Each arm port of a 40 °C, low-oxygen glove box is shut from inside by a plug that a quarter-turn bar draws home; 300 are needed a year. From the spindle axis and the port ring's inner end face, the ring has a bore of 92 mm radius below the axis and a bead on an oval 194 mm wide, 97 mm down and 123 mm up; the plug's 6 mm sponge seal, 8 mm wide, has its base 6 mm in, and a 25 mm fork stands 131 to 149 mm up. The bar's 34 mm hub ends 7 mm outward with a 90° dog, 8 to 14.5 mm in radius and 4 mm long, which seen from the sleeve is at the lower right when locked and turns clockwise to release; its 8 mm spindle has an 8 x 1.5 mm O-ring and, under a 13 mm head 9 mm in, a 50 N spring 2.2 mm high, while sleeve vacuum pulls with 10 kPa.

The plug must seal, stay upright and come free in the hand. I cast it in polyurethane, with every recess open along the spindle so that the mould needs no slides, and drill the 8.2 mm bore afterwards.

- **Plate:** 8 mm thick and 206 mm wide, it reaches 2 mm past the seal. The vacuum pulls with 0.01 x 33,400 = 330 N and bends it at about 1.24 x 0.01 x (103/8)² = 2 MPa.
- **Location:** a 15 mm rib round the lowest 86° stands in the bore with 0.3 mm of play and a tapered tip. A 24 mm key has 0.5 mm each side in the fork.
- **Hub:** at 12.4 mm high it stays 0.6 mm short of the bar's hub without vacuum, so the spring then sets the seal's force. Vacuum closes that gap, as the plate alone, at a modulus of 2000 MPa, bows about 0.7 x 0.01 x 103⁴/(2000 x 8³) = 0.8 mm; the bar then rides outward with the plug, and the vacuum itself presses the seal. A 180° slot lets the 90° dog turn 90°.
- **Spindle:** a 14 mm counterbore takes spring and head, and a 10.4 mm recess squeezes the O-ring.

The part in build123d (millimetres):

```python
"""Plug. The origin is on the spindle axis at the seal's base, 6 mm in from the port ring's inner end face; z points outward to the sleeve and y up."""

from math import sqrt
from build123d import *

SPONGE = 6
BORE_R = 92
SPIGOT_N = -16
EGG = 45
SEAT_N = -6
PLUG_R = 103
PLUG_T = 8
PLUG_N = SPIGOT_N - SPONGE
KEY_HALF = 12
KEY_TOP = 143
RIB_R, RIB_HALF, RIB_H, RIB_LEAD = (79, BORE_R - 0.3), 43, 15, (3.5, 6)
BAR_TURN = 90
HUB_D, HUB_DROP, HUB_PLAY, DOG_R, DOG_H, SHOULDER = 34, 3, 0.6, (8, 14.5), 4, 16
WAVE_SPRING = (13, 10, 2.2)  # under the spindle's head, it presses the plug onto its seal: outside, inside, fitted height
CUT = Mode.SUBTRACT


def grown(span, by):
    return span[0] - by, span[1] + by


def mid(span):
    return sum(span) / 2


def rect(u, v, r=0, mode=Mode.ADD):
    with Locations((mid(u), mid(v))):
        RectangleRounded(u[1] - u[0], v[1] - v[0], r, mode=mode) if r else Rectangle(u[1] - u[0], v[1] - v[0], mode=mode)


def rounds(d, w, points=((0, 0),), mode=Mode.ADD):
    with Locations(*[(x, y, mid(w)) for x, y in points]):
        Cylinder(d / 2, w[1] - w[0], mode=mode)


def sector(r, w, start, arc, mode=Mode.ADD):
    with BuildSketch(Plane.XZ.rotated((0, 0, start)), mode=Mode.PRIVATE) as s:
        rect(r, w)
    revolve(s.sketch, Axis.Z, arc, mode=mode)


def holes(d, points=((0, 0),)):
    with Locations(*points):
        Hole(d / 2)


def egg(r, rise=EGG):
    """The oval of the ports: a half circle below, and three tangent arcs above."""
    x, y = (r + rise) / sqrt(2) - rise, (r + rise) / sqrt(2)
    with BuildSketch(mode=Mode.PRIVATE) as s:
        with BuildLine():
            ThreePointArc((-r, 0), (0, -r), (r, 0))
            RadiusArc((r, 0), (x, y), -r - rise)
            ThreePointArc((x, y), (0, r + rise * (2 - sqrt(2))), (-x, y))
            RadiusArc((-x, y), (-r, 0), -r - rise)
        make_face()
    return s.sketch


def plug_casting():
    hub, seat = (SEAT_N - PLUG_N - HUB_DROP - below for below in (HUB_PLAY, SHOULDER - WAVE_SPRING[2]))
    with BuildPart() as p:
        with BuildSketch():
            add(egg(PLUG_R))
            rect((-KEY_HALF, KEY_HALF), (PLUG_R, KEY_TOP), 3)  # the key keeps the plug from turning
        extrude(amount=PLUG_T, dir=(0, 0, -1))
        rounds(HUB_D, (0, hub))
        with BuildSketch(Plane.XZ.rotated((0, 0, -90 - RIB_HALF))):
            Polygon((RIB_R[0], 0), (RIB_R[1], 0), (RIB_R[1], RIB_H - RIB_LEAD[1]), (RIB_R[1] - RIB_LEAD[0], RIB_H), (RIB_R[0], RIB_H), align=None)
        revolve(axis=Axis.Z, revolution_arc=2 * RIB_HALF)
        sector(grown(DOG_R, 0.5), (hub - DOG_H - 1, hub), -2 * BAR_TURN, 2 * BAR_TURN, CUT)  # its ends stop the bar's dog
        rounds(14, (-PLUG_T, seat), mode=CUT)
        rounds(10.4, (hub - 2.2, hub), mode=CUT)  # the O-ring runs on the ground shoulder, clear of the screw's neck
    return p.part


with BuildPart() as p:
    add(plug_casting())
    holes(8.2)

result = p.part
```
